Three times along a robot arm, a P-clip holds a 24 mm cable sleeve over two cast bosses with M6 threads, 48 mm apart. We want one plate for all three places, to bridge the bosses and give the clip a seat. The clip's own screw goes through the plate into one boss, which is the datum; the other boss takes a plain M6 screw.

At two places the sleeve crosses the line between the bosses squarely, 25 mm from the datum, with its underside 3 mm above the plate; the clip is 16 mm wide along the sleeve. At the third the clip is turned by 60°. Gauge pins, 5 mm thick, must pass square to the plate with their centres 21 mm to one side of the line at one place, and 20.7 mm to the other side at another. The sleeve may pull with 100 N. Dry, dusty shop; 1,800 a year.

Where the sleeve crosses squarely, the clip's band sits halfway between the bosses, so the plate works as a short beam. In 3 mm steel S235, 100 N at that spot gives 100 × 25 × 23 / 48 ≈ 1,200 N mm. On the narrowest section, 24 mm wide, that is 33 MPa. At the third place the turned clip holds the sleeve beside the plate, still 25 mm from the clip's screw. If the plate took all of that 100 × 25 = 2,500 N mm on the 34 − 6.6 = 27.4 mm of steel left beside the screw's hole, it would see 61 MPa, well below the steel's yield of 235.

The gauge pins set the full width. The nearer one leaves 20.7 − 2.5 = 18.2 mm beside the centreline, and the plate takes 17 mm, so it is 34 mm wide. It is symmetrical about that line, so one piece suits both hands.

Under the sleeve two notches narrow it to 24 mm. A sleeve that bends down as it leaves the clip then passes the plate's edge 4 mm from the clip instead of 9, and touches it later.

The length is 68 mm: 12 mm past the clip's screw and 8 mm past the other. Flat, with two 6.6 mm holes, it is laser cut, tumbled and zinc plated.

The part in build123d (millimetres):

```python
"""Cable plate. It lies on the bosses at z = 0; the datum, the clip's screw, is at x = 20 and the other screw at x = -28."""

import math
from typing import NamedTuple
from build123d import *

LEAD_IN = 0.5
DRILL_POINT = 140
PITCH = {3: 0.5, 4: 0.7, 5: 0.8, 6: 1, 8: 1.25, 10: 1.5, 16: 2}
TAP_DRILL = {3: 2.5, 4: 3.3, 5: 4.2, 6: 5, 8: 6.8, 10: 8.5}
CLEARANCE = {3: 3.4, 4: 4.5, 5: 5.5, 6: 6.6, 8: 9, 16: 18}
X = Vector(1, 0, 0)
Y = Vector(0, 1, 0)


def frame(origin, z, x=None):
    return Location(Plane(origin, x_dir=x or (Y if abs(z.X) > 0.9 else X), z_dir=z))


def on(place, spots):
    return [place * spot for spot in spots]


class Drilled(NamedTuple):
    """Holes from their mouths along -z. With thread: tapped so deep, and d is the thread's size."""
    name: str
    at: list
    d: float
    depth: float
    thread: float = 0
    through: bool = False
    reamed: bool = False
    over: float = 0  # metal that stands above the mouth when it is drilled

    def cutter(self):
        r, floor = (TAP_DRILL[self.d] if self.thread else self.d) / 2, -self.depth
        steps = [(self.d / 2, -self.thread), (r, -self.thread)] if self.thread and not self.through else []
        r = self.d / 2 if self.through else r
        point = 0 if self.through else r / math.tan(math.radians(DRILL_POINT / 2))
        return revolved([(0, self.over), (self.d / 2, self.over), *steps, (r, floor), (0, floor - point)])


class Seat(NamedTuple):
    """Faces and bores from their floors along +z. size: a diameter, or (width, height, corner radius). A fit has a lead-in at its mouth."""
    name: str
    at: list
    size: object
    height: float
    cored: float = 0  # the diameter that is open before it is cut
    fit: bool = False
    island: float = 0  # the diameter of what stays standing in its middle

    def cutter(self):
        if isinstance(self.size, tuple):
            with BuildPart() as pocket:
                with BuildSketch():
                    RectangleRounded(*self.size)
                extrude(amount=self.height)
            return pocket.part
        r, top = self.size / 2, self.height
        mouth = [(r, top - LEAD_IN), (r + LEAD_IN, top)] if self.fit else [(r, top)]
        return revolved([(self.island / 2, 0), (r, 0), *mouth, (self.island / 2, top)])


class Bevel(NamedTuple):
    """The slanted mouth of a seat, from its face along -z. size: as of the seat. angle: from the axis."""
    name: str
    at: list
    size: object
    depth: float
    angle: float = 45

    def flare(self):
        return self.depth * math.tan(math.radians(self.angle))

    def cutter(self):
        if isinstance(self.size, tuple):
            with BuildPart() as mouth:
                with BuildSketch():
                    RectangleRounded(*(size + k * self.flare() for size, k in zip(self.size, (2, 2, 1))))
                extrude(amount=-self.depth, taper=self.angle)
            return mouth.part
        return revolved([(0, -self.depth), (self.size / 2, -self.depth), (self.size / 2 + self.flare(), 0), (0, 0)])


class Bolts(NamedTuple):
    """A pattern of screws. Each place lies on the face that is tapped, with z toward the head."""
    at: list
    m: int
    length: float
    grip: float
    kind: str = "ISO4762"

    def placed(self, place):
        return self._replace(at=on(place, self.at))

    def seen_from(self, place):
        return self.placed(place.inverse())

    def heads(self):
        return [spot * Pos(0, 0, self.grip) for spot in self.at]

    def tapped(self, name, wall=0):
        thread = math.ceil(self.length - self.grip + 1.5 * PITCH[self.m])
        return Drilled(name, self.at, self.m, wall, wall, True) if wall else Drilled(name, self.at, self.m, thread + 2 * PITCH[self.m], thread)

    def clearance(self, name, over=0):
        return Drilled(name, self.heads(), CLEARANCE[self.m], self.grip, through=True, over=over)

    def threads(self, depth=0):
        depth = depth or self.tapped("").thread
        return [thread(spot, self.m, depth) for spot in self.at]


def thread(place, d, depth, male=False, pitch=0):
    return {"male": male, "d": d, "pitch": pitch or PITCH[d], "from": tuple(place.position), "to": tuple((place * Pos(0, 0, -depth)).position)}


def machine(*cuts):
    """Takes the cuts out of the part that is being built: the seats first, then their mouths, then the holes."""
    for kind in (Seat, Bevel, Drilled):
        if cutters := [cutter.moved(spot) for cut in cuts if isinstance(cut, kind) for cutter in [cut.cutter()] for spot in cut.at]:
            add(cutters, mode=Mode.SUBTRACT)


def chamfered(points):
    """A profile in which a point (r, z, c) is a corner broken by c."""
    out = []
    for k, p in enumerate(points):
        near = (points[k - 1], points[(k + 1) % len(points)]) if len(p) > 2 and p[2] else ()
        out += [tuple(a + (b - a) * p[2] / math.dist(p[:2], q[:2]) for a, b in zip(p[:2], q[:2])) for q in near] or [p[:2]]
    return out


def rounded(points):
    """The edges round a profile in which a point (x, y, r) is a corner rounded by r."""
    ends = []
    for k, p in enumerate(points):
        at, before, after = (Vector(q[0], q[1]) for q in (p, points[k - 1], points[(k + 1) % len(points)]))
        if len(p) > 2:
            a, b = (before - at).normalized(), (after - at).normalized()
            half = math.radians(a.get_angle(b)) / 2
            ends.append((at + a * (p[2] / math.tan(half)), at + (a + b).normalized() * (p[2] / math.sin(half) - p[2]), at + b * (p[2] / math.tan(half))))
        else:
            ends.append((at,))
    edges = []
    for corner, following in zip(ends, ends[1:] + ends[:1]):
        edges += [Edge.make_three_point_arc(*corner)] if len(corner) > 1 else []
        edges += [Edge.make_line(corner[-1], following[0])] if (corner[-1] - following[0]).length > 1e-6 else []
    return edges


def facing_up(face):
    return face if face.normal_at().Z > 0 else -face


def outline(points):
    turning = sum(a[0] * b[1] - a[1] * b[0] for a, b in zip(points, points[1:] + points[:1]))
    return facing_up(Face(Wire(rounded(points if turning > 0 else points[::-1]))))


def revolved(points, radii=False):
    """About Z, from points (r, z); a third number breaks that corner, or rounds it with radii."""
    profile = Plane.XZ * outline(points if radii else chamfered(points))
    with BuildPart() as part:
        revolve(profile, Axis.Z)
    return part.part


def oblong(x0, x1, y0, y1, r=0):
    return outline([(x, y, r) if r else (x, y) for x, y in ((x0, y0), (x1, y0), (x1, y1), (x0, y1))])


def prism(face, z0, z1, plane=Plane.XY):
    return Solid.extrude(plane * (Pos(0, 0, z0) * face), plane.z_dir * (z1 - z0))


SLEEVE_D = 24


class Clip(NamedTuple):
    """Rubber-lined P-clip, closed on its leads: its screw on z, the leads along y."""
    d: float
    reach: float
    m: int
    width: float

    def centre(self):
        return frame((-self.reach, 0, self.d / 2 + 3), Y)


SLEEVE_CLIP = Clip(SLEEVE_D, 25, 6, 16)
PLATE_T, PLATE_SIZE, PLATE_WAIST, PLATE_PITCH = 3, (68, 34), (26, 24), 50  # gauge pins pass beside the plate; its holes are 2 closer together than PLATE_PITCH
PLATE_HOLES = [Pos(20, 0, 0), Pos(20 - PLATE_PITCH + 2, 0, 0)]

with BuildPart() as part:
    add(prism(oblong(-PLATE_SIZE[0] / 2 - 2, PLATE_SIZE[0] / 2 - 2, -PLATE_SIZE[1] / 2, PLATE_SIZE[1] / 2, 2), 0, PLATE_T))
    with BuildSketch():
        with Locations((PLATE_HOLES[0].position.X - SLEEVE_CLIP.reach, 0)), GridLocations(0, PLATE_WAIST[1] + PLATE_SIZE[1] / 2, 1, 2):
            RectangleRounded(PLATE_WAIST[0], PLATE_SIZE[1] / 2, 3)
    extrude(amount=PLATE_T, mode=Mode.SUBTRACT)
    machine(Bolts(PLATE_HOLES, 6, 0, PLATE_T).clearance("screws"))

result = part.part
```
